Spray liquid at 3 bar travels from the middle of a small boom under a drone's arm to the nozzle at the boom's end, and this part both conducts it and carries the 24 g nozzle. Taking the boom's centre as datum, the central fitting has a level socket for 12.7 mm tube, with its stop 9 mm out and its mouth 26 mm out. The nozzle has an upright socket for the same tube, 140 mm out, which opens upward 38 mm below the datum and stops at 52 mm. The flow is 0.6 L/min, crops brush against the boom, which hangs on rubber, and farm chemicals wet it inside and out. The yearly need is 2,400.

One bent tube does the work of a pipe, an elbow and a bracket, and has no joint between its two sockets. I use 6061-T6, 12.7 mm outside with a 1.2 mm wall, anodised.

At 3 bar the hoop stress is only 0.3 MPa × 5.15 ÷ 1.2 = 1.3 MPa, so knocks and bending set the wall. The 10.3 mm bore carries 0.6 L/min at 0.12 m/s, with hardly any loss.

The single bend has a 28 mm radius on its centre line. It leaves 24 mm of straight tube at the lower end: 14 mm enter the nozzle, and 10 mm keep the bend clear of its mouth. The outer wall stretches by 6.35 ÷ 28 = 23 %, so the tube should be bent soft and heat-treated to T6 afterwards.

The model, in OpenSCAD:

```openscad
// Yoke tube.

$fn = 192;

YOKE_SPAN = 140;
YOKE_LEG = 52;
YOKE_BEND = 28;
YOKE_D = 12.7;
YOKE_WALL = 1.2;
TEE_STOP = 9;
bore = YOKE_D - 2 * YOKE_WALL;
eps = 0.01;

// Round bar along the yoke's path, run past both ends by over.
module yoke_bar(d, over = 0) {
    translate([TEE_STOP - over, 0, 0])
        rotate([0, 90, 0])
            cylinder(d = d, h = YOKE_SPAN - YOKE_BEND - TEE_STOP + over + eps);

    translate([YOKE_SPAN - YOKE_BEND, 0, -YOKE_BEND])
        rotate([90, 0, 0])
            rotate_extrude(angle = 90)
                translate([YOKE_BEND, 0])
                    circle(d = d);

    translate([YOKE_SPAN, 0, -YOKE_LEG - over])
        cylinder(d = d, h = YOKE_LEG - YOKE_BEND + over + eps);
}

difference() {
    yoke_bar(YOKE_D);
    yoke_bar(bore, over = 1);
}
```
